- Carries a small slip clutch on a motor shaft; a braked star slips between two friction linings.
- Shaft: 20.01 mm, ground. The hub must stay put on it by itself.
- Datum: the face of a shim on the shaft. A bearing rests on the hub's other end at 7.3 mm; its inner ring is 23.8 outside, its outer ring begins at 24.2.
- Stack from the datum: trim shim 0.3, wave spring 1.4, sliding ring 1.0, lining 0.8, star 1.5, lining 0.8. Shim, ring and star have 23.2 mm bores, the ring's with two flats 22.2 apart; the linings are 30 outside.
- The sliding ring must turn with the hub but follow wear along it. The last lining is bonded to the hub.
- Loads: 66 N from the spring, 0.68 N m of slip.
- Needed: 9,000 a year.

The star has to run true, so the journal is 23 mm, 0.1 mm inside its bore all round. That leaves a 1.5 mm wall over the shaft. A ground bore of 19.98 mm gives a 0.03 mm press fit and needs no key.

The stack adds up to 5.8 mm, and there a 30 mm flange, 1 mm thick, backs the bonded lining over its full face. The flange stops 0.5 mm short of the bearing. Only a 22.6 mm step goes on to 7.3 mm, so the hub touches the inner ring alone.

For the sliding ring I mill two flats, 22 mm across. They are 3.2 mm long: the ring ends at 2.7, which leaves 0.5 mm for wear, and the star, from 3.5 on, still has a full round journal.

Loads are small and the work is nearly all turning, so free-cutting 11SMnPb30 from tube suits it.

The part in OpenSCAD (millimetres):

```openscad
// Large brake hub. Pressed on down to the shim; the trim shim round its journal lies under the spring alone, and sets the clutch. Its two flats drive the pressure ring

$fn = 96;
eps = 0.01;

tight = 0.03;  // interference of a ground press fit on the diameter
star_thickness = 1.5;
trim = 0.3;
clutch_spring = 1.4;
pressure_ring = 1;
lining_thickness = 0.8;

// of the brake hub
clutch_wall = 1.5;
clutch_flat = 0.5;
clutch_flange = 1;
clutch_step = 0.5;

clutch_journal = trim + clutch_spring + pressure_ring + 2 * lining_thickness + star_thickness;
clutch_hub = clutch_journal + clutch_flange + clutch_step;
clutch_flat_length = trim + clutch_spring + pressure_ring + 0.5;

// Large kit, diameters
shaft = 20;
lining = 30;

r = shaft / 2 + clutch_wall;
flange = lining / 2;
back = clutch_hub - clutch_step;
bore = (shaft + 0.01 - tight) / 2;
lead = 0.3;

// Half a section through the z axis, from [r, z] points
module brake_hub_outline() {
    polygon([
        // outside
        [r - 0.3, 0],
        [r, 0.3],
        [r, clutch_journal],
        [flange, clutch_journal],
        [flange, back],
        [r - 0.2, back],
        [r - 0.2, clutch_hub],
        // inside
        [bore + lead, clutch_hub],
        [bore, clutch_hub - lead],
        [bore, lead],
        [bore + lead, 0]
    ]);
}

difference() {
    rotate_extrude() brake_hub_outline();

    // flats
    for (a = [0, 180])
        rotate([0, 0, a])
            translate([r - clutch_flat, -shaft / 2, -eps])
                cube([2 * clutch_flat, shaft, clutch_flat_length + eps]);
}
```
